An upright shaft carries the unbalanced weight of a bed vibrator at 3,000 rpm. Heights are from the upper bearing's top face. Two 6003 bearings, bore 17 mm, lie at 0 to -10 and at -22 to -32 mm; their outer rings are held fast. Above them is 20 mm of room for the weight, which is 15 mm thick with a 17 mm bore, is held by its own M4 set screw on the plain round shaft, and must turn clear of the fixed face at 0. A coupling hub with an 8 mm bore and a set screw sits at -36 to -46 mm and brings up to 0.45 N m. The weight pulls outward with 330 N, always toward the same side of the shaft. The shaft goes in from above. Build 80 a year.

Since the pull stays on one side of the shaft, the inner rings do not creep, and only one needs a press fit. The upper seat is 17.01 mm; below it the shaft drops to 16.98 and slides through the lower bearing.

A collar 21 mm across and 2 mm thick rests on the upper inner ring. It also carries the weight, which so turns 2 mm above the fixed face. Below the lower bearing a groove takes a standard circlip, with 0.2 mm of float.

The stub is 7.98 mm across, with a flat 0.5 mm deep for the coupling's set screw. Bending at the upper bearing is 330 x 14.5 mm = 4.8 N m, about 10 MPa in 17 mm, so plain C45 is enough. The shaft is turned from bar, and seats and stub are ground.

CAD program (CadQuery, mm):

```python
"""Vibrator shaft. Its collar lies on the upper bearing and under the weight. It slides through the lower bearing to a circlip, and ends in a stub with a flat for the coupling.
z = 0 is the top of the weight's room, 20 above the upper bearing's top face."""

import cadquery as cq

LEAD = 0.5  # lead-in chamfer
PRESS = 0.02  # interference of pins; bearing seats take half of it
PLAY = 0.04  # pilots and spigots, on the diameter
SHAKER_BEARING, SHAKER_ROOM, SHAKER_SPAN = (17, 35, 10), 20, 22  # a 6003; depth of the weight's room; from bearing to bearing
LINER_END = SHAKER_ROOM + SHAKER_SPAN + SHAKER_BEARING[2] + 1
CIRCLIP_GROOVE = 16.2
CIRCLIP_SLOT = 1.1
CIRCLIP_Z = -LINER_END - 0.2  # its underside: the lower inner ring floats by as much
JAW_HUB = 10
JAW_SHAFT = 8
JAW_TOP = LINER_END + 3
WEIGHT_T = 15
SHAFT_FLAT = 0.5

WEIGHT_Z = 2 - SHAKER_ROOM

d, _, w = SHAKER_BEARING
seat, slip, stub, groove = (d + PRESS / 2) / 2, (d - PLAY / 2) / 2, (JAW_SHAFT - PLAY / 2) / 2, CIRCLIP_GROOVE / 2
step, end = 0.5 - JAW_TOP, -JAW_TOP - JAW_HUB
top = WEIGHT_Z + WEIGHT_T

piece = (
    cq.Workplane("XZ")
    .polyline([
        (0, end),
        (stub - LEAD, end),
        (stub, end + LEAD),
        (stub, step),
        (slip - LEAD, step),
        (slip, step + LEAD),
        (slip, CIRCLIP_Z),
        (groove, CIRCLIP_Z),
        (groove, CIRCLIP_Z + CIRCLIP_SLOT),
        (slip, CIRCLIP_Z + CIRCLIP_SLOT),
        (slip, -SHAKER_ROOM - w - 1),
        (seat, -SHAKER_ROOM - w),
        (seat, -SHAKER_ROOM),
        (d / 2 + 2, -SHAKER_ROOM),
        (d / 2 + 2, WEIGHT_Z),
        (slip, WEIGHT_Z),
        (slip, top - LEAD),
        (slip - LEAD, top),
        (0, top),
    ])
    .close()
    .revolve(360, (0, 0, 0), (0, 1, 0))
)

flat = (
    cq.Workplane("XY", origin=(-JAW_SHAFT / 2, 0, end))
    .box(2 * SHAFT_FLAT, JAW_SHAFT, JAW_HUB - 1, centered=(True, True, False))
)

result = piece.cut(flat)
```
